The seed hopper of a small rover is filled by hand in the field and then dropped from a balloon, perhaps tumbling. It needs a cover that keeps a few grams of 1 to 2 mm seed in and opens with one small screwdriver.

Datum: the inner rear right corner of the hopper's mouth.

- The mouth is 16.5 mm fore and aft by 22 mm across, with printed walls 1.5 mm thick and a flat rim.
- A boss of 6 mm diameter stands outside the right wall, level with the rim. Its pilot hole, for a 2.2 mm tapping screw 6.5 mm long, is 7.5 mm forward and 4 mm to the right.
- The hopper slides up past a fixed plate 1.5 mm outside its left wall, so nothing may stick out there.
- Dust; one a year.

One screw at one side can't hold a plain plate square, so the lid also has to locate itself in the mouth. A spigot 1.5 mm deep does that, with 0.2 mm of play all round and a 0.3 mm chamfer to help it in. That play is far smaller than the finest seed.

Above it is a 2 mm plate that ends flush with the outside of the hopper's walls. On the left it therefore passes the fixed plate with the same 1.5 mm as the hopper itself. On the right a round ear, 6 mm across, covers the boss and takes the screw through a 2.4 mm hole.

I print it in PA12, which comes out with spigot and ear in one piece and is tough enough to be dropped and handled in the field.

The part in CadQuery (millimetres):

```python
"""Hopper lid. x runs forward, y to the left and z up from the rim; the datum, the mouth's inner rear right corner, is at (-7.5, -14.5, 0)."""

import cadquery as cq

SMALL_CLEAR = 2.4
LEAD_IN, PRINT_PLAY = 0.3, 0.2
SEEDER_X = (-9, 10.5)
SEEDER_Y = (-7, 9)
SEEDER_WALL = 1.5
HOPPER_Y = -16
LID_T, LID_SPIGOT, LID_SCREW_Y, LID_EAR_D = 2, 1.5, -18.5, 6


def block(x, y, z):
    """A box between three pairs of coordinates."""
    return (
        cq.Workplane("XY", origin=(min(x), min(y), min(z)))
        .box(abs(x[1] - x[0]), abs(y[1] - y[0]), abs(z[1] - z[0]), centered=False)
    )


inset = SEEDER_WALL + PRINT_PLAY
spigot = (
    block((SEEDER_X[0] + inset, SEEDER_X[1] - inset), (HOPPER_Y + inset, SEEDER_Y[1] - inset), (-LID_SPIGOT, 0))
    .faces("<Z")
    .edges()
    .chamfer(LEAD_IN)
)
plate = block(SEEDER_X, (HOPPER_Y, SEEDER_Y[1]), (0, LID_T))
ear = (
    cq.Workplane("XY", origin=(0, LID_SCREW_Y, 0))
    .circle(LID_EAR_D / 2)
    .circle(SMALL_CLEAR / 2)
    .extrude(LID_T)
)

result = plate.union(spigot).union(ear)
```
